Inside a drone's right wing a straight root tube ends where a swept spar takes over. This part joins the two. Datum: on the root tube's axis, 60 mm before its end; x forward, y outboard to the right, z up.

1. Root tube: 14 mm outside, along y, ending at y 60.
2. Spar: 8 mm outside, starting at (-25, 0, -2.5), running outboard, 21.4° aft and 2.1° down.
3. At a 4 g pull-out 25 N acts upward on the spar, 254 mm outboard of the root tube's end.
4. Room in the foam: y -2 to 64, and from y -4 behind x -20; x from 10 back to -33 at y 0 and to -59 at y 64; nothing above z 9. It is open below for fitting.
5. Both tubes are bonded in; they must not be drilled.
6. -5 to 40 °C, dry.
7. 300 a year, right hand only.

Two tubes at a compound angle rule out simple machining, and 300 a year do not pay for a mould with two slanted cores. I print it in nylon powder.

It is two sleeves with 1.7 mm walls, joined by a web. Each bore is 0.2 mm over its tube, for glue. The root tube stops against a 2 mm end wall with an 8 mm hole; the spar sits in a 63 mm sleeve. Over that length 25 N x (254 + 30) mm / cos 21.4° = 7.6 N·m presses the bore with 6 x 7,600 / (8 x 63²) = 1.4 MPa, which nylon and glue bear easily.

The web is the critical place. The load on the sleeve's outer half, 25 / 2 + 1.5 x 7,600 / 63 = about 193 N, acts on 28 mm of web some 35 mm from the root sleeve. At 8 mm thick that gives about 23 MPa, with no help counted from the foam. Printed nylon breaks at about 48 MPa, and sooner at 40 °C. At 6 mm it would be 40 MPa, with hardly any reserve at 4 g, and at 4 mm 90 MPa, beyond the material. The sleeve's top lies at z 8.8, just under the limit.

The part in build123d (millimetres):

```python
"""Right spar knuckle. In the finished part y points inboard: the brief's y 60 is y -60 here."""

from functools import cache
from build123d import *

FIT = 0.2
MAIN_X = -345
MAIN_SLEEVE = (14, 12.2)
MAIN_END_Y = 390
SPAR, SPAR_ROOT, SPAR_TIP = (8, 6), Vector(-370, 330, -2.5), Vector(-574, 850, -23)
KNUCKLE_Y, KNUCKLE_WALL, KNUCKLE_WEB = 330, 1.8, 8
SPAR_WAY = (SPAR_TIP - SPAR_ROOT).normalized()


def bore(start, end, d):
    start, end = Vector(start), Vector(end)
    return Solid.make_cylinder(d / 2, (end - start).length, Plane(start, z_dir=end - start))


@cache
def make_left_spar_knuckle():
    """The left-hand shape, y outboard, which is mirrored below. Its origin is the mouth of the root tube's sleeve."""
    start, length = SPAR_ROOT - (MAIN_X, KNUCKLE_Y, 0), MAIN_END_Y - KNUCKLE_Y
    end = start + SPAR_WAY * (length + 3)
    with BuildPart() as knuckle:
        add(bore((0, 0, 0), (0, length + 2, 0), MAIN_SLEEVE[0] + 2 * KNUCKLE_WALL))
        add(bore(start, end, SPAR[0] + 2 * KNUCKLE_WALL))
        with BuildSketch(Plane.XY.offset(start.Z - KNUCKLE_WEB / 2)):
            Polygon((0, 2), (0, length - 2), (end.X + 1, length - 2), (start.X, 2), align=None)
        extrude(amount=KNUCKLE_WEB)
        add(bore((0, 0, 0), (0, length, 0), MAIN_SLEEVE[0] + FIT), mode=Mode.SUBTRACT)
        add(bore((0, length, 0), (0, length + 2, 0), 8), mode=Mode.SUBTRACT)
        add(bore(start - SPAR_WAY, end + SPAR_WAY, SPAR[0] + FIT), mode=Mode.SUBTRACT)
    return knuckle.part


result = mirror(make_left_spar_knuckle(), Plane.XZ)
```
